We need the front cover of a robot's tote stand, which also holds its three controls. Datum: the middle of the cover's outer face, at the level of the frame's top; x outward, z up.

It closes a steel channel that is 163 mm wide and 64 mm deep. Behind the face stand two tabs with M5 nuts at y = ±66, z = -32; each tab covers y = 55 to 75. M5 nuts also wait behind the channel's sides at x = -69, z = -37. Frame, tabs and cover are folded parts, so allow for their scatter.

The controls are an emergency stop, a reset button and a key switch. All fit 22.5 mm holes, with collars up to 31 mm across and 28 mm ring nuts behind.

People strike the stop button with 100 N. Sixty a year.

The cover wraps the channel's end as a U, folded twice from laser-cut 2 mm S235 and powder coated. It is 164 mm wide inside, 0.5 mm of play a side on the channel. The screw holes are 6.5 mm for M5, because they lie across bends from each other and must take up the scatter. At 68 mm high the cover reaches 4 mm below the channel and hides its lower edge. The wings run back 125 mm.

The three controls sit in a row, level with the face screws, with the stop in the middle. A pitch of 35 mm leaves 7 mm between ring nuts, and 6 mm between the outer nuts and the tabs.

A 100 N blow at the middle, between screws 132 mm apart, gives 3.3 Nm. The section through the button hole has 30 mm³, so it sees 109 MPa, under half of S235's yield.

The part in CadQuery (millimetres):

```python
"""Button panel."""

import cadquery as cq

SIDES = (-1, 1)
SKIN = 2
BUTTON_HOLE = 22.5
TOP_L = 590
TOP_W = 168
TOP_Z = 778
COVER_H = 68
NEST_HOLE = 6.5
FRONT_WING = 125
BUTTON_Z, BUTTON_Y, FACE_SCREW_Y, SIDE_SCREW = 746, 35, 66, (226, 741)


def end_cover(wing_length):
    """Wraps one end of the top frame; its face is at x = 0 and its top edge at z = 0."""
    half = TOP_W / 2
    inside = (
        cq.Workplane("XY")
        .box(wing_length - SKIN, TOP_W - 2 * SKIN, COVER_H, centered=(False, True, False))
        .edges("|Z and >X")
        .fillet(SKIN)
        .translate((-wing_length, 0, -COVER_H))
    )
    return (
        cq.Workplane("XY")
        .box(wing_length, TOP_W, COVER_H, centered=(False, True, False))
        .edges("|Z and >X")
        .fillet(2 * SKIN)
        .translate((-wing_length, 0, -COVER_H))
        .cut(inside)
        .copyWorkplane(cq.Workplane("YZ"))
        .pushPoints([(side * FACE_SCREW_Y, BUTTON_Z - TOP_Z) for side in SIDES])
        .hole(NEST_HOLE, SKIN)
        .copyWorkplane(cq.Workplane("XZ", origin=(0, -half, 0)))
        .pushPoints([(SIDE_SCREW[0] - TOP_L / 2, SIDE_SCREW[1] - TOP_Z)])
        .hole(NEST_HOLE, TOP_W)
    )


result = (
    end_cover(FRONT_WING)
    .copyWorkplane(cq.Workplane("YZ"))
    .pushPoints([(y, BUTTON_Z - TOP_Z) for y in (-BUTTON_Y, 0, BUTTON_Y)])
    .hole(BUTTON_HOLE, SKIN)
)
```
